The upper floor of a small indoor tracked robot carries the arm's turntable and both drive motors; we need 1,500 a year. From the turntable axis, x to the rear: the turntable stands on four M4 screws at 49.6 mm radius on the x and y axes, with 11 N of weight and, when the arm is knocked, up to 9 N m of tipping; each motor bracket has M3 screws at x = 26 and 46, y = ±85 and ±95; upright side plates have inner faces at y = ±107.5 and M3 screws at x = −29 and 49, 9.7 mm below the top face. Leads pass through 20 mm openings at x = 25, y = ±34, and the base servo's lead drops near the axis, where a bare servo (case 40.7 × 19.7 mm, ear holes on 49.5 × 10 mm, shaft 10.1 mm off centre) must also fit; three sensor mounts (four M3 on a 14 mm circle) go at x = −64, y = 0 and ±71. The shoulder servo's lead is tied down at x = 73, y = 10 (y to the robot's right), by a tie that also holds its 9.3 mm wide socket under the floor.

Everything bolts to one level and two upright walls, so one folded sheet does it: 2 mm 5052-H32, laser cut, with a flange folded down at each side. The flanges are 14 mm deep and 118 mm long. That puts the side screws' holes 4 mm clear of the bend and also stiffens the floor. The outline is cut back 1 mm inside the bend line at each flange end, so the fold ends freely and doesn't tear.

The tipping of 9 N m over 99 mm pulls 91 N at one turntable screw and pushes as much at the opposite one. The screws carry that easily; how far the sheet gives is to be tested.

A 41.2 × 20.2 mm window lets the base servo's lead through. It also takes a bare servo case with 0.25 mm each side, and four M4 holes beside it match the ears. The sheet narrows to 144 mm at the front edge, and still leaves almost 5 mm of metal outside the outer sensor mounts' screw holes.

The part in FreeCAD (millimetres):

```python
"""Upper deck. The turntable's axis is at x = 29, y = 0. It is drawn turned over about x, so y has the opposite sign once it is fitted."""

import math
import FreeCAD as App
import Part
from FreeCAD import Vector

SHEET, BEND_R = 2, 2  # all sheet, and its inside bend radius
BEND = SHEET + BEND_R  # from an outer face to where its bend ends
M3_HOLE = 3.2
M4_HOLE = 4.2
HORN_PCD, HORN_HOLE = 14, 8  # the sensor mounts' pattern, which is that of a 25-tooth disc horn
SPROCKET = (65, 114)
MOTOR_Y = 106  # outer face of the motor bracket
MOUNT_HOLES = [(x, y) for x in (-10, 10) for y in (11, 21)]
PLATE_Y = 107.5
FLANGE = 14
DECK_FRONT, DECK_FRONT_Y, DECK_REAR, DECK_REAR_Y = -50, 72, 153, 85
FLANGE_FROM, FLANGE_TO = -20, 98
FLANGE_SCREWS, FLANGE_SCREW_DOWN = (0, 78), 9.7
SENSOR_X, SENSOR_Y = -35, 71
CABLE_HOLE, CABLE_HOLE_D = (54, 34), 20
SLOT_L, SLOT_Y, SLOT_X, CROSS_SLOT_X, TIE_HOLE_X = 15, 27, 116, 141, 128
LEAD_HOLE, LEAD_HOLE_D = (146, 41), 6
DECK_TIE = (102, 10)  # where the shoulder servo's lead is tied down, close behind the turntable
TABLE_X = 29
SLEW_D = 95
POST_R = SLEW_D / 2 + 2.1  # the turntable's four M4 screws stand round its 95 mm bearing and centre it
SERVO_L = 40.7
SERVO_W = 19.7
SERVO_OFF = 10.1
EAR_X = 24.75
EAR_Y = 5
EAR_HOLES = [(x - SERVO_OFF, y) for x in (-EAR_X, EAR_X) for y in (-EAR_Y, EAR_Y)]
TIE_IN_HOLE = 1
CONNECTORS = {"Servo": (3, 2.54, 0.7, 1, 7.9, 2.6, 2.5, 14), "Pack": (2, 5, 1.6, 1.8, 10.2, 5.2, 4, 11), "Power": (2, 3.96, 1.4, 1.7, 7.9, 7, 3.2, 10), "Link": (5, 2.5, 0.7, 0.95, 13, 4.4, 2, 7),
              "Motor": (2, 2.5, 0.7, 1, 5.5, 4.4, 2, 7), "Balance": (4, 2.5, 0.7, 0.95, 10.5, 4.4, 2, 7)}
SOCKET_WALL = 0.7


def polar(r, angle):
    return r * math.cos(math.radians(angle)), r * math.sin(math.radians(angle))


def circle_of(r, count, start=0):
    return [polar(r, start + k * 360 / count) for k in range(count)]


def flipped(points):
    """The same points, for a place that is turned over about x."""
    return [(x, -y) for x, y in points]


HORN_SCREWS = circle_of(HORN_PCD / 2, 4)
POSTS = circle_of(POST_R, 4)


def holes(points, d):
    """A list of like holes, as cylinders up from z = 0."""
    return [Part.makeCylinder(d / 2, FLANGE, Vector(x, y, 0)) for x, y in points]


def horn_holes(*centres):
    """The holes of the horn's pattern at each centre."""
    return holes(centres, HORN_HOLE) + holes([(x + u, y + v) for x, y in centres for u, v in HORN_SCREWS], M3_HOLE)


def rounded(corners, radius):
    """A face of a polygon, its corners listed anticlockwise, with one radius or one for each."""
    radii = radius if isinstance(radius, list) else [radius] * len(corners)
    bends = []  # the start, middle and end of each corner's arc
    for i, (corner, r) in enumerate(zip(corners, radii)):
        if not r:
            bends.append((corner, corner, corner))
            continue
        back = (corners[i - 1] - corner).normalize()
        ahead = (corners[(i + 1) % len(corners)] - corner).normalize()
        half = back.getAngle(ahead) / 2
        reach = r / math.tan(half)
        middle = corner + (back + ahead).normalize() * (r / math.sin(half) - r)
        bends.append((corner + back * reach, middle, corner + ahead * reach))
    edges = []
    for i, (start, middle, end) in enumerate(bends):
        edges.append(Part.LineSegment(bends[i - 1][2], start).toShape())
        if radii[i]:
            edges.append(Part.Arc(start, middle, end).toShape())
    return Part.Face(Part.Wire(edges))


def channel(left, right, high):
    """A face of folded sheet seen along its bends, on the YZ plane: a web on z = 0 between two outer faces, and a leg up at each."""
    corners = [(left, 0), (right, 0), (right, high), (right - SHEET, high),
               (right - SHEET, SHEET), (left + SHEET, SHEET), (left + SHEET, high), (left, high)]
    return rounded([Vector(0, y, z) for y, z in corners], [BEND, BEND, 0, 0, BEND_R, BEND_R, 0, 0])


def slot(x, y, rotation=0):
    """A slot for M3, up from z = 0, along x unless it is rotated."""
    r = M3_HOLE / 2
    a = SLOT_L / 2 - r
    wire = Part.Wire([
        Part.LineSegment(Vector(-a, -r, 0), Vector(a, -r, 0)).toShape(),
        Part.Arc(Vector(a, -r, 0), Vector(a + r, 0, 0), Vector(a, r, 0)).toShape(),
        Part.LineSegment(Vector(a, r, 0), Vector(-a, r, 0)).toShape(),
        Part.Arc(Vector(-a, r, 0), Vector(-a - r, 0, 0), Vector(-a, -r, 0)).toShape(),
    ])
    solid = Part.Face(wire).extrude(Vector(0, 0, FLANGE))
    solid.Placement = App.Placement(Vector(x, y, 0), App.Rotation(Vector(0, 0, 1), rotation))
    return solid


def deck(cutouts):
    """A deck with its show face on z = 0 and its flanges up; it is fitted the other way up."""
    edge = PLATE_Y - BEND
    side = [(DECK_FRONT, DECK_FRONT_Y), (FLANGE_FROM, edge - 1), (FLANGE_FROM, PLATE_Y), (FLANGE_TO, PLATE_Y), (FLANGE_TO, edge - 1), (DECK_REAR, DECK_REAR_Y)]
    profile = channel(-PLATE_Y, PLATE_Y, FLANGE).translated(Vector(-DECK_REAR, 0, 0))
    sheet = profile.extrude(Vector(2 * DECK_REAR, 0, 0))
    outline = rounded([Vector(x, y, 0) for x, y in flipped(side) + side[::-1]], [2, 0, 0, 0, 0, 2] * 2)
    part = sheet.common(outline.extrude(Vector(0, 0, FLANGE)))
    sensor_holes = horn_holes(*[(SENSOR_X, y) for y in (-SENSOR_Y, 0, SENSOR_Y)])
    flange_holes = [Part.makeCylinder(M3_HOLE / 2, 2 * PLATE_Y, Vector(x, -PLATE_Y, FLANGE_SCREW_DOWN), Vector(0, 1, 0)) for x in FLANGE_SCREWS]
    return part.cut(sensor_holes + cutouts + flange_holes)


SOCKET_W = CONNECTORS["Servo"][4] + 2 * SOCKET_WALL

cutouts = holes([(TABLE_X + x, y) for x, y in POSTS], M4_HOLE)
servo_x, half_l, half_w = TABLE_X + SERVO_OFF, (SERVO_L + 0.5) / 2, (SERVO_W + 0.5) / 2
servo = rounded([Vector(servo_x + u * half_l, v * half_w, 0) for u, v in ((-1, -1), (1, -1), (1, 1), (-1, 1))], 1)
cutouts.append(servo.extrude(Vector(0, 0, FLANGE)))
cutouts += holes([(TABLE_X - x, y) for x, y in EAR_HOLES], M4_HOLE)
cutouts += holes(flipped([(DECK_TIE[0], DECK_TIE[1] + side * (SOCKET_W / 2 + TIE_IN_HOLE)) for side in (-1, 1)]), M3_HOLE)
for side in (-1, 1):
    cutouts += holes([(SPROCKET[0] + x, side * (MOTOR_Y - y)) for x, y in MOUNT_HOLES], M3_HOLE)
    cutouts += holes([(CABLE_HOLE[0], side * CABLE_HOLE[1])], CABLE_HOLE_D)
    cutouts += holes([(LEAD_HOLE[0], side * LEAD_HOLE[1])], LEAD_HOLE_D)
    cutouts += holes([(TIE_HOLE_X, side * SLOT_Y)], M3_HOLE)
    cutouts.append(slot(SLOT_X, side * SLOT_Y))
    cutouts.append(slot(CROSS_SLOT_X, side * SLOT_Y, rotation=90))

result = deck(cutouts)
Part.show(result)
```
